This is the front half of a robot's rolling forearm, between a driven shaft and the wrist. The datum is the rear joint face, on the roll axis.

- **Rear:** the shaft has a 146 mm spigot, 6 long, twelve holes for M10 screws on a 166 circle, and a hole for an 8 mm dowel at radius 83. The fixed housing round it has a 220 bore and ends 2 mm ahead of the datum.
- **Front, at 450 mm:** the wrist has a 96 mm bore, 10.5 deep, twelve M12 threads on a 120 circle, and an 8 mm dowel hole at radius 83. Both dowels are at the top, midway between two screws.
- **Inside:** a 40 mm cable pipe on the axis ends in a bush, pressed into an 85 mm bore at the front.
- **Zero mark:** an 8 mm key in the housing's left side must drop into this part too. The housing's notch has its floor at radius 115.

It bears 4.5 kN·m of bending at the rear and 2.7 kN·m of twist. The wrist must come off in service without removing the shaft. 3,000 a year, painted.

Bending and twist call for a wide thin tube, so the outside is about 180 mm and the wall just under 9 mm at its thinnest. There 4.5 kN·m gives 25 MPa. Ductile iron, sand-cast round a core, forms tube, flanges and lid pad in one piece.

The wrist's threads lie on a 120 circle, inside such a tube, so the M12 heads go inside as well, on a 22 mm flange. At assembly a long driver reaches them through the 140 mm rear opening. In service a ratchet goes in through a 128 × 64 mm opening in the left side, which has a flat seat for a lid. The cable pipe is first drawn out to the rear, through the shaft, as it bars the handle's way from the two screws on the far side.

Both joint faces are turned, with a 146 bore behind and a spigot of just under 96 in front. The front flange is bored 85 for the bush. A collar of 226 mm, about 5 mm clear of the housing, carries the 8 mm zero notch. Its floor is at radius 108, 7 mm below that of the housing's notch, so the key needs a step of 7 mm; a straight one would pass over the collar.

The part in build123d (millimetres):

```python
"""Arm tube: x runs forward along the roll axis, y to the left and z up. The rear joint face, the brief's datum, is at x = 200."""

import math
from functools import cache
from typing import NamedTuple
from build123d import *

STOCK = 3
LEAD_IN = 0.6
SLIP = 0.03
PILOT_PLAY = 0.1
PITCH = {3: 0.5, 4: 0.7, 5: 0.8, 6: 1, 8: 1.25, 10: 1.5, 12: 1.75, 16: 2, 20: 2.5, 24: 3}
CLEAR = {3: 3.4, 4: 4.5, 5: 5.5, 6: 6.6, 8: 9, 10: 11, 12: 13.5, 16: 17.5, 20: 22}
HEAD = {3: 5.5, 4: 7, 5: 8.5, 6: 10, 8: 13, 10: 16, 12: 18, 16: 24, 20: 30}
DOWEL_D = 8
DOWEL_L = 20
DOWEL_GRIP = 0.03
ZERO_KEY = 8
NOSE_X = 202
SHAFT_END = 200
TUBE_END = 650
TUBE_R = 90
LID_X = 378
LID_Y = 94
THROAT_BORE = 85
X, Y, Z = Vector(1, 0, 0), Vector(0, 1, 0), Vector(0, 0, 1)
CUT = Mode.SUBTRACT


def polar(r, angle, centre=(0, 0)):
    return centre[0] + r * math.cos(math.radians(angle)), centre[1] + r * math.sin(math.radians(angle))


def ring(d, count, start=0, centre=(0, 0)):
    return [polar(d / 2, start + 360 * k / count, centre) for k in range(count)]


def corners(w, h, r=0, centre=(0, 0)):
    return [(centre[0] + i * w / 2, centre[1] + j * h / 2, r) for i, j in ((-1, -1), (1, -1), (1, 1), (-1, 1))]


def spot(axis, level, at=(0, 0)):
    """The point at a level along X, Y or Z; at gives its other two coordinates in their order."""
    return Vector(level, at[0], at[1]) if abs(axis.X) else Vector(at[0], level, at[1]) if abs(axis.Y) else Vector(at[0], at[1], level)


def seen_along(axis, point):
    return [v for v, w in zip(point, axis) if not w]


def facing(origin, way, across=None):
    return Plane(origin, x_dir=across or (Y if abs(way.X) > 1e-6 and abs(way.Y) < 1e-6 else X if abs(way.X) < 1e-6 else Z), z_dir=way).location


def heading(frame, way):
    return (frame * Pos(way)).position - frame.position


def outline(points, to_space):
    """A closed wire through corners (u, v) or (u, v, radius)."""
    places, runs = [to_space(p) for p in points], []
    for k, p in enumerate(places):
        r = points[k][2] if len(points[k]) > 2 else 0
        a, b = (places[k - 1] - p).normalized(), (places[(k + 1) % len(places)] - p).normalized()
        half = math.radians(a.get_angle(b)) / 2
        runs.append([p + a * (r / math.tan(half)), p + (a + b).normalized() * (r / math.sin(half) - r), p + b * (r / math.tan(half))] if r else [p])
    return chained(runs)


def chained(runs):
    edges = []
    for run, after in zip(runs, runs[1:] + runs[:1]):
        edges += [Edge.make_three_point_arc(*run)] if len(run) == 3 else []
        edges += [Edge.make_line(run[-1], after[0])] if (run[-1] - after[0]).length > 1e-5 else []
    return Wire(edges)


def shape(axis, level, points):
    return outline(points, lambda p: spot(axis, level, p))


def wrapped(axis, level, circles, inset=0):
    """The wire of a belt round circles (u, v, radius), listed anticlockwise."""
    leaves = [math.degrees(math.atan2(b[1] - a[1], b[0] - a[0]) - math.acos((a[2] - b[2]) / math.dist(a[:2], b[:2]))) for a, b in zip(circles, circles[1:] + circles[:1])]
    return chained([[spot(axis, level, polar(c[2] - inset, leaves[k - 1] + f * ((leaves[k] - leaves[k - 1]) % 360), c)) for f in (0, 0.5, 1)] for k, c in enumerate(circles)])


def prism(wire, axis, length, edge=(0, 0), **how):
    solid = Solid.extrude(Face(wire), axis * length)
    for end, r in zip((0, -1), edge):
        solid = solid.fillet(r, solid.faces().sort_by(Axis((0, 0, 0), axis * length))[end].edges()) if r else solid
    add(solid, **how)


def belt(axis, circles, a, b, inset=0, **how):
    prism(wrapped(axis, a, circles, inset), axis, b - a, **how)


def turned(profile, axis=Z, at=(0, 0)):
    return Solid.revolve(Face(outline(profile, lambda p: spot(axis, p[1], (at[0], at[1] - p[0])))), 360, Axis(spot(axis, 0, at), axis))


def turn(profile, axis=Z, at=(0, 0), **how):
    """Revolves corners (radius, level) or (radius, level, fillet)."""
    add(turned(profile, axis, at), **how)


def lofted(axis, sections, ruled=False, **how):
    add(Solid.make_loft([shape(axis, level, points) for level, points in sections], ruled), **how)


class Seat(NamedTuple):
    """A milled face or bore: the middle of its floor, its open side, its diameter, (width, height, radius) or the circles that it wraps, and its depth."""
    at: Vector
    way: Vector
    size: object
    deep: float
    kind: str = "face"  # face, fit (with a lead-in), line (a fit that is bored from the far side, with the bore there), slot (as wide as its cutter), or back (cut from behind, through the bore)

    def solid(self):
        if isinstance(self.size, (tuple, list)):
            level = self.at.dot(self.way) * sum(self.way)
            floor = wrapped(self.way, level, self.size) if isinstance(self.size, list) else shape(self.way, level, corners(*self.size, seen_along(self.way, self.at)))
            return Solid.extrude(Face(floor), self.way * self.deep)
        r, h, lead = self.size / 2, self.deep, LEAD_IN * (self.kind in ("fit", "line"))
        return facing(self.at, self.way) * turned([(0, 0), (r, 0), *([(r, h - lead)] if lead else []), (r + lead, h), (0, h)])


def seat(way, level, size, deep=STOCK + 2, at=(0, 0), kind="face"):
    return Seat(spot(way, level, at), way, size, deep, kind)


def slot(way, floor, w, h, deep, at=(0, 0)):
    return seat(way, floor, (w, h, min(w, h) / 2), deep, at, "slot")


class Hole(NamedTuple):
    """A drilled hole: its mouth, its way into the metal, its diameter and the depth of its full diameter."""
    at: Vector
    way: Vector
    d: float
    deep: float
    kind: str = "drill"  # drill, flat, ream or tap
    thread: float = 0
    pitch: float = 0

    def solid(self):
        r, core = self.d / 2, round(self.d - self.pitch, 2) / 2
        point = core * math.tan(math.radians({"flat": 0, "ream": 31}.get(self.kind, 31 if self.d > 25 else 20)))
        return facing(self.at, self.way) * turned([(0, 0), (r, 0), *([(r, self.thread), (core, self.thread)] if self.thread else []), (core, self.deep), (0, self.deep + point)])

    def within(self, frame):
        return self._replace(at=(frame.inverse() * Pos(self.at)).position, way=Vector([round(v, 9) for v in heading(frame.inverse(), self.way)]))


def drilled(way, level, places, d, deep, kind="drill"):
    return [Hole(spot(way, level, at), way, d, deep, kind) for at in places]


def tapped(at, way, d, thread, pitch=0):
    pitch = pitch or PITCH[d]
    return Hole(Vector(at), way, d, thread + 2 * pitch, "tap", thread, pitch)


class Screws(NamedTuple):
    """A set of cap screws: size, length, the thickness that they clamp, their way in and the seats of their heads."""
    d: int
    length: float
    grip: float
    way: Vector
    seats: list

    def through(self, sink=0, skip=0):
        sinks = [Hole(p - self.way * sink, self.way, HEAD[self.d] + 2, sink, "flat") for p in self.seats if sink]
        return sinks + [Hole(p + self.way * skip, self.way, CLEAR[self.d], self.grip - skip + 1) for p in self.seats]

    def threads(self, deep=0):
        return [tapped(p + self.way * self.grip, self.way, self.d, deep or self.length - self.grip + 2 * PITCH[self.d]) for p in self.seats]

    def moved(self, frame):
        return self._replace(way=Vector([round(v, 9) for v in heading(frame, self.way)]), seats=[(frame * Pos(p)).position for p in self.seats])

    def within(self, frame):
        return self.moved(frame.inverse())


def screws(d, length, grip, way, level, places):
    return Screws(d, length, grip, way, [spot(way, level, at) for at in places])


def machine(cuts):
    """Cuts the seats one by one, then the counterbores, then the holes."""
    for cut in cuts:
        if isinstance(cut, Seat):
            add(cut.solid(), mode=CUT)
    for kinds in (("flat",), ("drill", "ream"), ("tap",)):
        holes = [cut.solid() for cut in cuts if cut.kind in kinds]
        if holes:
            add(holes, mode=CUT)


SHAFT_DOWEL, WRIST_DOWEL = Vector(SHAFT_END, 0, 83), Vector(TUBE_END, 0, 83)
SHAFT_SCREWS = screws(10, 45, 26, X, SHAFT_END - 26, ring(166, 12, 15))
WRIST_SCREWS = screws(12, 45, 22, X, TUBE_END - 22, ring(120, 12, 15))
LID_SCREWS = screws(6, 10, 2, -Y, LID_Y + 2, [(LID_X + side * 76, 0) for side in (1, -1)])


def dowel_hole(at, way, tight=0):
    return Hole(at, way, DOWEL_D - tight, DOWEL_L / 2 + 1, "ream")


SHAFT_SPIGOT, TUBE_SPIGOT, SPIGOT_L = 146, 96, 6


def spigot(d, face):
    return [((d - PILOT_PLAY) / 2, face), ((d - PILOT_PLAY) / 2, face + SPIGOT_L - 1), (d / 2 - 1, face + SPIGOT_L)]


def solid_of(line):
    """The profile between a line and the axis."""
    return [(0, line[0][1]), *line, (0, line[-1][1])]


LID = [(LID_X + x, z, r) for x, z, r in ((-98, 0, 22), (-48, -44, 40), (48, -44, 40), (98, 0, 22), (48, 44, 40), (-48, 44, 40))]
LID_OPENING = [(LID_X - 32, 0, 32), (LID_X + 32, 0, 32)]
TUBE_SKIN = [(0, SHAFT_END - STOCK), (98, SHAFT_END - STOCK), (99, NOSE_X + 2), (113, NOSE_X + 6, 3), (113, 226, 4), (102, 230, 5), (TUBE_R + 3, 275, 120), (TUBE_R + 2, 488, 6), (TUBE_R - 3, 498, 6),
             (TUBE_R - 3, 580, 50), (108, 630, 30), (109, TUBE_END + SPIGOT_L + STOCK), (0, TUBE_END + SPIGOT_L + STOCK)]
SCREW_ROOM, THROAT_D, SCREW_SEAT_X = 140, 80, TUBE_END - WRIST_SCREWS.grip
TUBE_CORE = [(0, SHAFT_END - 45), (SCREW_ROOM / 2, SHAFT_END - 45), (SCREW_ROOM / 2, 228, 4), (TUBE_R - 9, 240, 12), (TUBE_R - 13, SCREW_SEAT_X - STOCK, 6), (THROAT_D / 2, SCREW_SEAT_X - STOCK), (THROAT_D / 2, TUBE_END + 50), (0, TUBE_END + 50)]


@cache
def tube_casting():
    with BuildPart() as arm_tube:
        turn(TUBE_SKIN, X)
        lofted(Y, [(y, [(LID_X + (1 + more) * (x - LID_X), (1 + 2 * more) * z, r + 4) for x, z, r in LID]) for y, more in ((60, 0.12), (LID_Y + STOCK, 0.09))])
        lofted(Y, [(y, corners(44 + more, 28 + more, 8, (548, 0))) for y, more in ((80, 8), (TUBE_R + 2, 0))])  # small pad ahead of the lid
        turn(TUBE_CORE, X, mode=CUT)
        belt(Y, LID_OPENING, 50, 110, mode=CUT)
    return arm_tube.part


TUBE_REAR = [(0, SHAFT_END - 5), (105, SHAFT_END - 5), (105, SHAFT_END), (SHAFT_SPIGOT / 2 + 1, SHAFT_END), (SHAFT_SPIGOT / 2, SHAFT_END + 1), (SHAFT_SPIGOT / 2, SHAFT_END + SPIGOT_L + 2), (0, SHAFT_END + SPIGOT_L + 2)]
TUBE_THROAT = [(THROAT_BORE / 2 + LEAD_IN, TUBE_END + SPIGOT_L), (THROAT_BORE / 2, TUBE_END + SPIGOT_L - LEAD_IN), (THROAT_BORE / 2, SCREW_SEAT_X - STOCK - 1)]
TUBE_FRONT = [(0, TUBE_END + SPIGOT_L), *spigot(TUBE_SPIGOT - SLIP, TUBE_END)[::-1], (115, TUBE_END), (115, TUBE_END + 15), (0, TUBE_END + 15)]
LID_THREADS = LID_SCREWS.threads(19)
TUBE_CUTS = [seat(Y, LID_Y, (222, 120, 10), at=(LID_X, 0)), slot(Y, 108, 36, ZERO_KEY, 6, (217, 0)), seat(-X, SCREW_SEAT_X, SCREW_ROOM), *SHAFT_SCREWS.threads(), *LID_THREADS, tapped((565, 0, TUBE_R - 3), -Z, 8, 13),
             *drilled(-X, TUBE_END, [(p.Y, p.Z) for p in WRIST_SCREWS.seats], CLEAR[WRIST_SCREWS.d], WRIST_SCREWS.grip + 1), dowel_hole(SHAFT_DOWEL, X, DOWEL_GRIP), dowel_hole(WRIST_DOWEL, -X, DOWEL_GRIP)]

with BuildPart() as arm_tube:
    add(tube_casting())
    turn(TUBE_REAR, X, mode=CUT)
    turn(TUBE_FRONT, X, mode=CUT)
    turn(solid_of(TUBE_THROAT), X, mode=CUT)
    machine(TUBE_CUTS)

result = arm_tube.part
```
